On a driverless vehicle, each drive motor swings with its suspension. Three leads from the right motor must be held on the swinging side before they loop to the frame. This arm carries their clip. Datum: vehicle centreline, wheel axle, top face of the suspension's carrier; x right, y forward, z up, mm.

- Carrier: top face at z 0, from x 82 to 132, ending at y −70. M5 threads 11 deep at (92, −42) and (92, −62).
- Motor: axis at x 33, z −27. It is 60 square with corners notched by 10 from y −56, Ø58 from y −110, Ø52 from −138, and ends at −160. Its plugs and leads lie on top, between x 15 and 46; the power plug reaches x 51, back to y −107.
- Clip: flat on a face at y −167 that looks rearward. Bundle centre x 26, M5 screw at x 40, both at z −25.
- Frame, on the arm's outer side: the channel that carries the rear castor, from x 66 outward and from y −146 rearward, z −6 to 23 at rest; and a rubber stop, Ø25 at (118, −42), which the carrier's top face meets at full swing. Under the channel the castor's twin wheels, Ø75 and 56 across, swivel all round a pin at (116, −198) with a trail of 26; their tops are at z −27 at rest. Full swing takes the clip 13.5 up or down.
- Keep below z 8. The leads weigh little.
- 200 a year.

The clip sits behind the motor and the threads beside it, so the arm has to go round. I cut it from 3 mm S235 and fold it once. A blade 18 mm wide lies on the carrier under two M5 screws, 4.5 mm inside the rubber stop. It runs back clear of the motor's square front, then slants inward over the notched corner and the round brake, where there is room.

Its neck is 16 mm wide, from x 46 to 62, so it stays beside the leads on top of the motor, and 4 mm inside the castor's channel. Behind the motor it bends straight down, with 4 mm to the motor's end. The hanging part reaches inward to x 17, which backs the clip's full width, and has a tapped M5 hole at x 40. No loose nut is needed there. Its lower outer corner is cut off at a slant, so that the castor's wheels swivel past it when the arm is down.

The sheet is 3 mm thick, so the arm stays well under the limit of 8. The piece is tumbled, because leads move beside its edges, and then zinc plated.

The model, in CadQuery:

```python
"""Right lead arm. It lies on the carrier's tail, at z = 0, and reaches round the motor to the leads' clip."""

import cadquery as cq

STOUT = 3
CLEAR = {3: 3.4, 4: 4.5, 5: 5.5, 6: 6.6}  # clearance holes, ISO 273
AXLE_Z = 75
CARRIER_TAIL = -70
TAIL_H = 27
LEAD_CLIP_SCREW = 14
LEAD_X, LEAD_Y, LEAD_Z = 26, -167, 77  # the clip, on this arm's rear face; LEAD_Z and AXLE_Z are heights above the floor
LEAD_ARM_X = 92
LEAD_ARM_W = 18
LEAD_NECK_X = 54
LEAD_NECK_W = 16
LEAD_ARM_SCREWS = [(LEAD_ARM_X, y) for y in (-42, -62)]

half, clip = LEAD_ARM_W / 2, LEAD_Z - AXLE_Z - TAIL_H
left, right, front = LEAD_ARM_X - half, LEAD_ARM_X + half, LEAD_ARM_SCREWS[0][1] + half
inner, outer = LEAD_NECK_X - LEAD_NECK_W / 2, LEAD_NECK_X + LEAD_NECK_W / 2
knee, bend, leg = LEAD_Y + 30, LEAD_Y + STOUT, 3 * STOUT

blade = (
    cq.Workplane("XY")
    .polyline([
        (left, front), (left, CARRIER_TAIL), (inner, knee + half), (inner, bend + leg),
        (outer, bend + leg), (outer, knee), (right, CARRIER_TAIL - half), (right, front),
    ])
    .close()
    .extrude(STOUT)
    .edges("|Z")
    .filter(lambda e: e.Center().y > bend + leg + 1)
    .fillet(5)
    .faces(">Z")
    .workplane(origin=(0, 0, 0))
    .pushPoints(LEAD_ARM_SCREWS)
    .hole(CLEAR[5])
)

fold = (
    cq.Workplane("YZ", origin=(LEAD_NECK_X, 0, 0))
    .polyline([
        (bend, -leg), (bend, 0), (bend + leg, 0),
        (bend + leg, STOUT), (LEAD_Y, STOUT), (LEAD_Y, -leg),
    ])
    .close()
    .extrude(LEAD_NECK_W / 2, both=True)
    .edges("|X")
    .edges(cq.selectors.NearestToPointSelector((LEAD_NECK_X, bend, 0)))
    .fillet(STOUT)
    .edges("|X")
    .edges(cq.selectors.NearestToPointSelector((LEAD_NECK_X, LEAD_Y, STOUT)))
    .fillet(2 * STOUT)
)

paddle = (
    cq.Workplane("XZ", origin=(0, bend, 0))
    .polyline([
        (outer, -leg), (inner, -leg), (inner, clip + half), (LEAD_X - half, clip + half),
        (LEAD_X - half, clip - half), (inner + 2, clip - half), (outer, clip + half),
    ])
    .close()
    .extrude(STOUT)
    .edges("|Y")
    .filter(lambda e: e.Center().z < -leg - 1)
    .fillet(3)
    .faces("<Y")
    .workplane(origin=(0, 0, 0))
    .pushPoints([(LEAD_X + LEAD_CLIP_SCREW, clip)])
    .hole(5)
)

result = blade.union(fold).union(paddle)
```
